A compact air cylinder under a winding machine's table pushes and pulls a slide with 410 N, and needs a fixed mount at its rear end. Taking the centre of the cylinder's rear face as zero, the cylinder is 47 mm square and extends forward, with four M6 threads on a 32.5 mm square in that face; the table's underside lies 55 above, with two M8 threads 36 to the left and right and 18 forward. The moving slide comes no nearer than 61 in front of the face, and 120 mounts a year are needed.

The mount joins an upright face to a horizontal one, so it is an angle, 96 mm wide. Its upright is 12 mm thick and stands behind the cylinder; its foot is 10 mm thick and reaches forward over it, to the table's threads. At 36 from the middle, the 13 mm heads of the M8 screws stand 6 mm clear of the cylinder's sides.

The force acts 55 below the table. The foot bends most across its two screw holes, with 410 × 55 / ((96 - 18) × 10² / 6) = 17 N/mm², so 6061-T6 is ample. When the cylinder pulls forward, the bracket tips about the foot's front edge, only 12 from the screws: 410 × 55 / 12 = 1880 N, or 940 N for each M8.

For 120 a year a casting tool wouldn't pay, so the angle is milled from a block and anodised. Clearance holes of 6.6 and 9 mm leave some play to line the cylinder up with its slide.

CAD program (CadQuery, mm):

```python
"""Cylinder bracket. Its origin lies on the cylinder's rear face."""

import cadquery as cq


def pm(size, middle=0):
    return (middle - size, middle + size)


def grid(xs, ys, zs):
    xs, ys, zs = [v if isinstance(v, (tuple, list)) else (v,) for v in (xs, ys, zs)]
    return [(x, y, z) for x in xs for y in ys for z in zs]


CLEAR = {3: 3.4, 4: 4.5, 5: 5.5, 6: 6.6, 8: 9, 10: 11}
TABLE_Z = 800
TABLE_T = 20
UNDER_Z = TABLE_Z - TABLE_T
GUIDE_TRAVEL = 10
COMPACTS = {32: (47, 54, 32.5, 6, 12, 8, 7), 50: (66, 55, 46.5, 8, 16, 10, 8)}
SLIDE_REAR = 100
SLIDE_AXIS_Z = 725
SLIDE_CYLINDER_Y = SLIDE_REAR + COMPACTS[32][6] + GUIDE_TRAVEL
SLIDE_BRACKET_Y = SLIDE_CYLINDER_Y + COMPACTS[32][1]
SLIDE_BRACKET_SCREWS = grid(pm(36), SLIDE_BRACKET_Y - 18, 0)


def cylinder_holes(size, z):
    return grid(pm(COMPACTS[size][2] / 2), pm(COMPACTS[size][2] / 2), z)


top = UNDER_Z - SLIDE_AXIS_Z
bracket = (
    cq.Workplane("YZ")
    .polyline([(12, -26), (12, top), (-30, top), (-30, top - 10), (0, top - 10), (0, -26)])
    .close()
    .extrude(48, both=True)
    .copyWorkplane(cq.Workplane("XZ"))
    .pushPoints(cylinder_holes(32, 0))
    .hole(CLEAR[6], 12)
    .copyWorkplane(cq.Workplane("XY", origin=(0, 0, top)))
    .pushPoints([(x, y - SLIDE_BRACKET_Y) for x, y, z in SLIDE_BRACKET_SCREWS])
    .hole(CLEAR[8], 10)
)

result = bracket
```
